At each end of a cleanroom vehicle a depth camera looks outward from a flat sheet-metal wall, and needs a cover that holds it and guards it from knocks and wet wiping. The camera is 90 x 25 x 25, with two M3 threads in its back, 22.5 either side of its middle, and a cable leaving at the back. The wall is 1.9 thick. On the camera's centreline it has a 30 mm cable hole, and 61 either side of that a 4.5 mm hole, reached from inside. Nothing may stand out more than 50 from the wall. 400 are needed a year.

A hollow shell with a recess in its front does both jobs, and 400 a year of one shape justifies a simple mould. I choose ABS with 2.5 mm walls.

The recess is 110 x 44 at its mouth, and its floor lies 12 off the wall. There the camera's glass ends up 5 behind the 42 mm high rim, so a knock meets the rim first, while the lenses still see past it at about 75° to each side. The camera is screwed on from behind through the floor, and its cable leaves by a 30 mm hole. The camera is only 25 high there, so the gaps above and below it must be sealed against wiping.

Two bosses, 61 either side of the middle, take heat-set M4 inserts, so no screw shows outside. The usual M4 insert needs a hole of 5.6, so the first 9 of each bore is that wide; at 5.0 it would be 0.6 too tight. The boss is 10 across at its foot, which leaves a wall of 2.2 round the insert, where one of 9.2 would leave only 1.8. The shell's faces lean along the mould's draw: the recess by 1°, the ends by a little more, and top and bottom by about 13°.

The model, in FreeCAD:

```python
"""Sensor housing."""

import math

import FreeCAD as App
import Part
from FreeCAD import Vector

SHEET = 1.9
DRAFT = 1

CAMERA_THREADS = (-22.5, 22.5)
NOSE_SIZE = (148, 84, 42)
NOSE_FLOOR, NOSE_WALL, NOSE_SCREWS = 12, 2.5, (-61, 61)


def centred(width, height, radius, z):
    """A rounded rectangle around the z axis, at height z."""
    x, y = width / 2 - radius, height / 2 - radius
    corners = [(x, y, 0), (-x, y, 90), (-x, -y, 180), (x, -y, 270)]
    arcs = [Part.makeCircle(radius, Vector(cx, cy, z), Vector(0, 0, 1), a, a + 90) for cx, cy, a in corners]
    edges = []
    for arc, after in zip(arcs, arcs[1:] + arcs[:1]):
        edges += [arc, Part.makeLine(arc.Vertexes[-1].Point, after.Vertexes[0].Point)]
    return Part.Wire(edges)


def nose_body(wall=0):
    """The sensor housing's outside, or with a wall the room behind it."""
    w, h, depth = NOSE_SIZE
    body = Part.makeLoft([
        centred(w - 2 * wall, h - 2 * wall, 4 - wall, 0),
        centred(w - 2 - 2 * wall, h - 19 - 2 * wall, 4 - wall, depth - wall),
    ], True, True)

    floor = NOSE_FLOOR - wall
    inset = (depth - floor) * math.tan(math.radians(DRAFT))
    pw, ph, radius = w - 38 + 2 * wall, h - 40 + 2 * wall, 6 + wall
    pocket = Part.makeLoft([
        centred(pw - 2 * inset, ph - 2 * inset, radius - inset, floor),
        centred(pw, ph, radius, depth),
    ], True, True)
    return body.cut(pocket)


housing = nose_body().cut(nose_body(NOSE_WALL))

boss_height = NOSE_SIZE[2] - SHEET
bosses = [Part.makeCone(5, 5.6, boss_height, Vector(x, 0, 0)) for x in NOSE_SCREWS]
housing = housing.fuse(bosses).removeSplitter()

holes = []
for x in NOSE_SCREWS:
    holes.append(Part.makeCylinder(2.8, 9, Vector(x, 0, 0)))  # 5.6 across for a heat-set M4 insert
    holes.append(Part.makeCone(2.8, 2.2, boss_height - 1 - 9, Vector(x, 0, 9)))
holes.append(Part.makeCylinder(30 / 2, NOSE_FLOOR))
for x in CAMERA_THREADS:
    holes.append(Part.makeCone(1.8, 1.7, NOSE_WALL, Vector(x, 0, NOSE_FLOOR - NOSE_WALL)))

result = housing.cut(holes).removeSplitter()
Part.show(result)
```
